A compressor motor drives its pump through two A-section V-belts, and this pulley carries them on the motor's shaft. The shaft end is ground to 24.01 mm and holds an 8 mm wide key, 50 mm long with round ends, whose top stands 15 mm from the axis; the key starts flush with the shaft's end. Measured from that end, the belts' middles lie at 9.5 and 25.5 mm, and the motor's front face begins at 58.5 mm. The outside diameter must be 88.5 mm to give the right pump speed. It turns at 2,850 rpm in either direction, takes 18 N·m at starting and 600 N of belt pull, and must stay put yet come off for service. We need 50,000 a year.

The belts must run true, so the bore and both grooves are turned in one chucking from 6061-T6 bar. Aluminium keeps the overhung mass near 0.4 kg; iron would weigh about 1 kg.

The grooves have a 34 degree angle and are 13 mm deep, so an 8 mm thick belt wedges on the flanks and never touches the floor. Their rims are bevelled, which leaves 2.2 mm of metal between them. The body is 35 mm wide.

The keyway runs right through for broaching and reaches 15.3 mm from the axis, 0.3 mm above the key. At 18 N·m the key pushes with 1,500 N on about 31 × 3 mm, or 16 MPa.

The 24 mm bore is a light fit on the shaft. An M5 thread through the floor of the inner groove takes a set screw that bears on the key and stops the pulley creeping. The screw sits below the floor, clear of the belt.

The part in OpenSCAD (millimetres):

```openscad
// Pulley.

$fn = 192;

END_D = 24;
KEY_W = 8;
HUB_DEEP = 3.3;
PULLEY_D = 88.5;
PULLEY_W = 35;
GROOVE_PITCH = 16;
GROOVE_TOP = 13.2;
GROOVE_DEEP = 13;
GROOVE_ANGLE = 34;
GROOVE_EDGE = 0.6;
CHAMFER = 0.8;
SCREW_D = 5;
eps = 0.01;

rim = PULLEY_D / 2;
GROOVES = [for (side = [-1, 1]) (PULLEY_W + side * GROOVE_PITCH) / 2];
GROOVE_FLANK = [
    [rim + eps, GROOVE_TOP / 2 + GROOVE_EDGE / 2],
    [rim, GROOVE_TOP / 2 + GROOVE_EDGE / 2],
    for (deep = [GROOVE_EDGE, GROOVE_DEEP])
        [rim - deep, GROOVE_TOP / 2 - deep * tan(GROOVE_ANGLE / 2)]
];

// The whole outline from its upper half.
function symmetric(half) = concat(
    [for (p = half) [p[0], -p[1]]],
    [for (i = [len(half) - 1 : -1 : 0]) half[i]]
);

// Wall section from bore to rim, chamfered at all four corners.
module tube_profile(inner, outer, width, c) {
    hull() {
        translate([inner + c, 0])
            square([outer - inner - 2 * c, width]);
        translate([inner, c])
            square([outer - inner, width - 2 * c]);
    }
}

module pulley() {
    difference() {
        rotate_extrude()
            difference() {
                tube_profile(END_D / 2, rim, PULLEY_W, CHAMFER);
                for (z = GROOVES)
                    translate([0, z])
                        polygon(symmetric(GROOVE_FLANK));
            }

        // keyway
        translate([0, -KEY_W / 2, -eps])
            cube([END_D / 2 + HUB_DEEP, KEY_W, PULLEY_W + 2 * eps]);

        // M5 set screw over the key
        translate([0, 0, GROOVES[1]])
            rotate([0, 90, 0])
                cylinder(d = SCREW_D, h = rim);
    }
}

pulley();
```
